A coil spring keeps a piezo drive under compression, and this part closes the hole behind it and sets its length. The hole is an M4 thread through a 7.5 mm wall, with a counterbore 5.2 mm wide and 1.5 mm deep at the outside; the spring is 3 mm across with 0.6 mm wire, and its outer end must sit 6.2 mm below the outside face, centred, where it presses with 25 N. That face may lie on a flat plate, so nothing may stand proud of it. The fitter has no gauge for the spring's length. We need 3,600 a year for use in clean room air.

With no gauge at the bench, the length must come from the part itself. The head seats hard on the counterbore's floor, and the shank is 4.7 mm long, so the spring's end always lands at 1.5 + 4.7 = 6.2 mm.

A spigot 1.7 mm thick and 0.8 mm long enters the spring's 1.8 mm bore and centres it. The shank's tip is chamfered by 0.5 mm, which eases starting the thread and leaves a 3 mm face, just what the spring covers.

The head is 5 mm wide and 1.3 mm high, so it stays 0.2 mm below the outside. A slot 1 mm wide and 0.6 mm deep turns it. Behind the thread a relief 3 mm in diameter and 1.2 mm long lets the head come right down. About 3 mm of full thread remains, over four turns, which is ample for 25 N.

It is turned from stainless 303 bar, which cuts freely, spigot first, and parted off; the slot is milled last.

The part in FreeCAD (millimetres):

```python
"""Preload screw. Its head seats in the housing and so fixes the spring's length.

The origin is at the middle of the head's underside, 1.5 below the wall's outside face, and z points outward.
"""

import FreeCAD as App
import Part
from FreeCAD import Vector

SMALL = 1.6
PRELOAD_THREAD = 4
SIZE = 40
CAP = (22.5, 23.5, 22.5)
UNDER = SIZE - CAP[2]
REACH = 10
LEVER_SCREW_Z = 7.7
SPRING_L = 7.4
SPRING_Z = LEVER_SCREW_Z - SMALL - SPRING_L
PRELOAD_HEAD, PRELOAD_SLOT, PRELOAD_RELIEF, SPIGOT = (5, 1.3), (1, 0.6), (3, 1.2), (1.7, 0.8)
PRELOAD_SEAT, PRELOAD_LEAD = (5.2, 1.5), 0.5
PRELOAD_L = UNDER - REACH - PRELOAD_SEAT[1] + SPRING_Z

lead = Part.makeCone(PRELOAD_THREAD / 2 - PRELOAD_LEAD, PRELOAD_THREAD / 2, PRELOAD_LEAD,
                     Vector(0, 0, -PRELOAD_L))
thread = Part.makeCylinder(PRELOAD_THREAD / 2, PRELOAD_L - PRELOAD_LEAD - PRELOAD_RELIEF[1],
                           Vector(0, 0, -PRELOAD_L + PRELOAD_LEAD))
relief = Part.makeCylinder(PRELOAD_RELIEF[0] / 2, PRELOAD_RELIEF[1],
                           Vector(0, 0, -PRELOAD_RELIEF[1]))
head = Part.makeCylinder(PRELOAD_HEAD[0] / 2, PRELOAD_HEAD[1])
spigot = Part.makeCylinder(SPIGOT[0] / 2, SPIGOT[1], Vector(0, 0, -PRELOAD_L - SPIGOT[1]))
screw = thread.multiFuse([lead, relief, head, spigot]).removeSplitter()

slot = Part.makeBox(2 * PRELOAD_HEAD[0], PRELOAD_SLOT[0], PRELOAD_SLOT[1],
                    Vector(-PRELOAD_HEAD[0], -PRELOAD_SLOT[0] / 2, PRELOAD_HEAD[1] - PRELOAD_SLOT[1]))
screw = screw.cut(slot).removeSplitter()

result = screw
Part.show(result)
```
